This is the roof and both end walls of a motor cabinet on a tracked carrier. Positions are from the cabinet's front end, its middle across, and the floor.

- The cabinet is 450 mm long and 230 mm high. Flat steel sheets close its two long sides, with inner faces 187.3 mm apart; they are joined to this piece for good.
- The floor is the carrier's steel housing, with four 5.5 mm holes at 11 and 439 mm, 60 mm to each side. Only their undersides can be reached.
- The cabinet must lift off upwards.
- The motor's base slides on the floor, and at its rearmost reaches 428.6 mm. The gearbox on it, from 12 mm up, then reaches 430.6 mm. The motor's terminal box is 190 mm high, with leads ahead of it.
- Cables pass through the front wall in a grommet for a 50 mm hole, 185 mm up.
- Rain, mud, vibration.
- 100 a year.

Roof and end walls can be one strip, so there is no seam between them for rain to enter. It is laser-cut from 1.2 mm DC01, 187.3 mm wide, and folded four times with an inside radius of 1.2 mm. The long sides stay open for the flat sheets, which are welded on and stiffen it.

The floor's screws can only come from below, so each end wall has a flange turned inwards along the floor. It carries two clinch nuts for M5, in 6.4 mm holes, above the floor's holes. The flange is 18.2 mm long. The nuts' middles lie 11 mm from the end, which leaves 7.2 mm to the flange's edge; an M5 clinch nut needs about 7.1 mm. With the motor at its rearmost, the rear flange's edge at 431.8 mm stays 3.2 mm clear of the motor's base and 1.2 mm clear of the gearbox above it, so the cabinet lifts straight up past both. A 20 mm flange would end at 430 mm, 0.6 mm under the gearbox, and catch on it.

The 50 mm cable hole is cut in the front wall only, centred 185 mm up. The hood is powder-coated after welding.

CAD program (CadQuery, mm):

```python
"""Motor hood."""

import cadquery as cq

HOUSING_HALF = 95
HOUSING_TOP = 345
CABINET_Y = {"front": (-398, -43), "rear": (-41, 409)}
CABINET_TOP = 575
SKIN = 1.2
FACE_T = 1.5
HOOD_U = (-HOUSING_HALF + SKIN, HOUSING_HALF - FACE_T)
HOOD_FLANGE, HOOD_SCREW_IN, HOOD_SCREW_U, CLINCH_HOLE = 18.2, 11, 60, 6.4  # the flange lifts past the gearbox
GROMMET_Z, GROMMET_HOLE = 530, 50

end = "rear"

front, rear = CABINET_Y[end]
length, height = rear - front, CABINET_TOP - HOUSING_TOP
width = HOOD_U[1] - HOOD_U[0]
middle = (0, length / 2, height / 2)

inside = (
    cq.Workplane("XY", origin=middle)
    .box(width, length - 2 * SKIN, height - 2 * SKIN)
    .edges("|X")
    .fillet(SKIN)
)
opening = cq.Workplane("XY", origin=(0, length / 2, 0)).box(width, length - 2 * HOOD_FLANGE, 4 * SKIN)

# clinch nuts
clinch_holes = (
    cq.Workplane("XY", origin=(0, length / 2, 0))
    .rarray(2 * HOOD_SCREW_U, length - 2 * HOOD_SCREW_IN, 2, 2)
    .circle(CLINCH_HOLE / 2)
    .extrude(SKIN)
)

# cable way
cable_way = (
    cq.Workplane("XZ", origin=(0, length if end == "front" else 0, GROMMET_Z - HOUSING_TOP))
    .circle(GROMMET_HOLE / 2)
    .extrude(2 * SKIN, both=True)
)

result = (
    cq.Workplane("XY", origin=middle)
    .box(width, length, height)
    .edges("|X")
    .fillet(2 * SKIN)
    .cut(inside)
    .cut(opening)
    .cut(clinch_holes)
    .cut(cable_way)
)
```
